This part holds a driverless cart's front bumper ahead of its apron. x is from the centre, y rearward from the front frame pipe, z from the floor.

The apron's lower flange has its underside at z 104, with M5 nuts at x ±306, y −8.5 and at x ±90, y 0. Two stays bear from below at x ±90 and share those screws.

The bumper is an 861 mm aluminium rail with a 12 mm high back at y −68, centred on z 89. It has M5 threads at x ±100 and ±290. A 4 mm switch lead leaves its back at x 40.

Two casters swing behind; keep clear of a 115 mm radius round x ±260, y 105. Nothing may hang below z 70.

The cart can push with 512 N. Loaded, it weighs 500 kg and runs at 0.5 m/s. The bumper's rubber stands 20 mm ahead of the rail. The part is in plain view and gets scuffed. Quantity: 200 a year.

An angle does the job: a shelf under the apron flange and a front flange for the rail. Lasered and folded from 2 mm DC01, it needs one bend and no tool. Powder coat covers the visible faces.

The shelf runs from y 12 to −68 and is 646 mm wide, which takes in the outer screws at ±306. The front flange ends at z 77, so the rail's 12 mm back lies wholly on it.

The push acts 15 mm below the shelf. Spread by the rail over the full width, 512 N × 15 mm on 431 mm³ gives 18 MPa. A head-on blow against something fixed is harder. 500 kg at 0.5 m/s carry 62.5 J, and to stop them within the rubber's 20 mm takes at least 3.1 kN on average. That is 109 MPa in the fold. Rubber pushes back harder the further it is squeezed, so the peak is about twice that or more: 6.25 kN and 218 MPa. DC01 can yield from 140 MPa, so as drawn the fold can bend. The sheet has to become 2 mm S355MC, which takes the same fold and yields from 355 MPa, or 10 kN on the rail. The rubber can't be squeezed quite flat, which raises the peak, so a blow at full speed still has to be tested. A blow at the rail's end loads the fold more locally and has to be tested too.

Two arcs of 115 mm radius are cut from the rear edge for the casters. They leave about 5 mm of metal beside the outer screw holes. A 9 mm hole takes the switch lead in a slit grommet.

The part in build123d (millimetres):

```python
"""Bumper carrier. x and y are the brief's; z is from the shelf's top face, 104 above the floor."""

from build123d import *

FRONT = (0, -1, 0)
UP = (0, 0, 1)
BOTH = (1, -1)
HANGING = (Align.CENTER, Align.CENTER, Align.MAX)
CLEAR = {3: 3.4, 4: 4.5, 5: 5.5, 6: 6.6, 8: 9}  # clearance holes
SMALL_WAY = 9
PIPE_R = 14
LOW_Z = 270
MEMBER_X = 260
MEMBER_TOP = LOW_Z - PIPE_R
CASTER_Y = 105
CASTER_SWING = 115
STAY_X = 90
NOSE_T = 2
APRON_H = 152
CARRIER_BACK = 12
CARRIER_HEM = 12
CARRIER_SCREWS_XY = [(s * x, y) for x, y in ((306, -8.5), (STAY_X, 0)) for s in BOTH]
CARRIER_Z = MEMBER_TOP - APRON_H
CARRIER_HALF, BUMPER_Y, BUMPER_Z = 323, -68, 89
RAIL_BOLT_X = (-290, -100, 100, 290)
STRIP_LEAD_X = 40


def at(origin, z=UP, x=None):
    """A place with its z axis, and its x axis if that matters."""
    return Location(Plane(origin, x_dir=x, z_dir=z))


def drill(d, depth, *places):
    """Holes from each place down its z axis."""
    with Locations(*places):
        Cylinder(d / 2, depth, align=HANGING, mode=Mode.SUBTRACT)


def folded(plane, line, t):
    """Section of sheet t thick, folded along a centre line, with an inside radius of t."""
    line = [Vector(p) for p in line]
    normals = [(b - a).normalized().rotate(Axis.Z, 90) for a, b in zip(line, line[1:])]
    shifts = [normals[0], *((a + b) / (1 + a.dot(b)) for a, b in zip(normals, normals[1:])), normals[-1]]
    sides = {s: [p + n * s * t / 2 for p, n in zip(line, shifts)] for s in BOTH}
    with BuildSketch(plane) as sketch:
        Polygon(*sides[1], *sides[-1][::-1], align=None)
        for k in range(1, len(line) - 1):
            inside = 1 if normals[k - 1].cross(normals[k]).Z > 0 else -1
            for side, radius in ((inside, t), (-inside, 2 * t)):
                fillet(sketch.vertices().sort_by_distance(sides[side][k])[0], radius)
    return sketch.sketch


m, rail = NOSE_T / 2, BUMPER_Z - CARRIER_Z
with BuildPart() as carrier:
    extrude(folded(Plane.YZ, [(CARRIER_BACK, -m), (BUMPER_Y + m, -m), (BUMPER_Y + m, rail - CARRIER_HEM)], NOSE_T), CARRIER_HALF, both=True)
    drill(CLEAR[5], NOSE_T, *CARRIER_SCREWS_XY, *[at((x, BUMPER_Y, rail), FRONT) for x in RAIL_BOLT_X])
    drill(2 * CASTER_SWING, NOSE_T, *[(s * MEMBER_X, CASTER_Y) for s in BOTH])
    drill(SMALL_WAY, NOSE_T, at((STRIP_LEAD_X, BUMPER_Y, rail), FRONT))

result = carrier.part
```
